In a robot arm's turret a heavy stepper motor lies between two side plates, held by its flange at the far one. This piece supports its back at the near plate and guides passing wires.

- Datum: the motor's axis and the near plate's inner face.
- The motor is 56.4 mm square and ends 6 mm from the plate. Its corners are fluted from 18.7 mm off centre. A socket 17.4 mm wide stands on its top, 8.3 mm high and 1 mm from the back.
- Four M4 screws on a 47.1 mm square come through the plate. A fifth, 11.5 mm behind the axis, holds a separate boss that fills a window in the plate. The piece slides 2 mm either way with the motor.
- Sixteen 1.2 mm wires cross the plate's top edge, 31 mm above the axis and 20 to 40 mm ahead of it. They must not lift.
- Room: 33 mm behind the axis and 33 mm below. Ahead, a block stands 35.5 mm away, up to 29 mm above the axis. Over it, the tip of a wire guide stands 47.5 mm away.
- Load: half the motor's weight, 4.7 N. The motor may reach 60 °C.
- 150 a year.

The load is small, so the shape follows the motor. The piece is a cup, 61.5 × 62 × 19 mm, printed in PETG, which bears the motor's warmth. It takes in the last 13 mm of the motor with 0.3 mm of play all round. The side walls are 2 to 2.5 mm and the end wall is 5.7 mm.

The motor's flutes leave room for solid posts in the cup's corners. The four screws fall inside these posts, so their threaded inserts get holes 8 mm deep, more than the end wall could give. The fifth insert sits in the end wall. A gap 19.4 mm wide in the top wall lets the socket through. The gap ends level with the cup's floor, and across its width the hook's root is cut back as far, from 7 to 5.7 mm wide. That leaves 1.3 mm of play behind the socket. With the root at its full width and the gap ending level with it, both would touch the socket, and a socket slightly further back would push the piece against the plate and bend the plate outward.

The wires run under a hook, 3 mm thick and 7 mm wide, that reaches 42.5 mm ahead of the axis. It stands 7.5 mm above the cup's top, and a 2 mm lip at its tip keeps the wires in. The hook is flush with the end wall, so both lie on the printer's bed and the cup opens upward.

The part in build123d (millimetres):

```python
"""Tail block. Cups the back of the shoulder motor; its hook leads the wires into the turret.

Drawn in the turret's place, with z up and -x ahead: the motor's axis runs along y at x = 54.5, z = 84,
and the near plate's inner face is y = -54.
"""

from build123d import *

PLAY = 0.3  # round the motor
STEPPERS = {57: (56.4, 76, 47.14, 4, 38.1, 1.6, 8, 24), 42: (42, 40, 31, 3, 22, 2, 5, 24),
            28: (28, 30, 23, 2.5, 22, 2, 5, 20), 20: (20, 34, 16, 2, 15, 1.5, 4, 22)}
MOTOR_RELIEF = 4.9  # radius of the flutes behind its four holes
SOCKETS = {"XH": (17.4, 5.8, 7, 2.5), "PH": (13.9, 4.5, 6, 2)}  # JST six-way: wide, thick, high, pitch
TURRET_HALF = 54
TURRET_X = (-67, 85)
TURRET_BOTTOM = 53
TURRET_TAIL_TOP = 115
CHEEK_IN = 47
SHOULDER_MOTOR = (54.5, 84)
SHOULDER_MOTOR_Y = 28
TAIL_FRONT, TAIL_IN = 23.5, -35
BOSS_SCREW = (66, 84)
HOOK_TIP, HOOK_TOP, HOOK_ROOT, HOOK_WALL = 12, 125.5, 52, 3
SUB = Mode.SUBTRACT
STANDING = (Align.CENTER, Align.CENTER, Align.MIN)
X, Y, Z = Vector(1, 0, 0), Vector(0, 1, 0), Vector(0, 0, 1)


def place(axis, spot, at, way=1):
    """A place on the line through spot, with its z along the axis or against it."""
    point = {"x": (at, *spot), "y": (spot[0], at, spot[1]), "z": (*spot, at)}[axis]
    return Plane(point, x_dir=Y if axis == "x" else X, z_dir={"x": X, "y": Y, "z": Z}[axis] * way).location


def side(y):
    """The plane of a side view; its sketches are extruded toward -y."""
    return Plane.XZ.offset(-y)


def grid(centre, wide, high=None):
    return [(centre[0] + i * wide / 2, centre[1] + j * (high or wide) / 2) for i in (-1, 1) for j in (-1, 1)]


def bosses(axis, spots, d, start, end, mode=Mode.ADD):
    with Locations(*[place(axis, spot, min(start, end)) for spot in spots]):
        Cylinder(d / 2, abs(end - start), align=STANDING, mode=mode)


def holes(axis, spots, d, start, end):
    bosses(axis, spots, d, start, end, SUB)


def insert_holes(axis, spots, screw, mouth, floor):
    holes(axis, spots, screw + 1, mouth, floor)


def block(xs, ys, zs, mode=Mode.ADD):
    with Locations((min(xs), min(ys), min(zs))):
        Box(*(abs(b - a) for a, b in (xs, ys, zs)), align=Align.MIN, mode=mode)


ORIGIN = (0, 0)
TAIL_SCREWS = grid(SHOULDER_MOTOR, STEPPERS[57][2])


def fluted_frame(grow=0):
    """The section of a 57 mm motor behind its flange."""
    frame, _, square, *_ = STEPPERS[57]
    with BuildSketch() as section:
        Rectangle(frame + 2 * grow, frame + 2 * grow)
        with Locations(*grid(ORIGIN, square + frame / 2)):
            RectangleRounded(frame / 2 + 2 * (MOTOR_RELIEF - grow), frame / 2 + 2 * (MOTOR_RELIEF - grow), MOTOR_RELIEF - grow, mode=SUB)
    return section.sketch


back, wide = SHOULDER_MOTOR_Y - STEPPERS[57][1], SOCKETS["XH"][0]
with BuildPart() as tail:
    block((TAIL_FRONT, TURRET_X[1]), (-TURRET_HALF, TAIL_IN), (TURRET_BOTTOM, TURRET_TAIL_TOP))
    fillet(tail.edges().filter_by(Axis.Y), 2)
    with BuildSketch(side(-CHEEK_IN)):
        with BuildLine():
            under = HOOK_TOP - HOOK_WALL
            outer = TangentArc((HOOK_ROOT - 20, HOOK_TOP), (HOOK_ROOT, TURRET_TAIL_TOP), tangent=(1, 0))
            inner = TangentArc((HOOK_ROOT - 20, under), (HOOK_ROOT - 5, TURRET_TAIL_TOP), tangent=(1, 0))
            Line(outer @ 1, inner @ 1)
            Polyline(outer @ 0, (HOOK_TIP, HOOK_TOP), (HOOK_TIP, under - 2), (HOOK_TIP + HOOK_WALL, under - 2), (HOOK_TIP + HOOK_WALL, under), inner @ 0)
        make_face()
    extrude(amount=TURRET_HALF - CHEEK_IN)
    extrude(side(TAIL_IN) * Pos(*SHOULDER_MOTOR) * fluted_frame(PLAY), TAIL_IN - back + PLAY, mode=SUB)
    # The socket's gap ends level with the cup's floor, and cuts the hook's root back too
    block((SHOULDER_MOTOR[0] - wide / 2 - 1, SHOULDER_MOTOR[0] + wide / 2 + 1), (back - PLAY, TAIL_IN), (SHOULDER_MOTOR[1], HOOK_TOP), SUB)
    insert_holes("y", TAIL_SCREWS, 4, -TURRET_HALF, -TURRET_HALF + 8)
    insert_holes("y", [BOSS_SCREW], 4, -TURRET_HALF, back)

result = tail.part
```
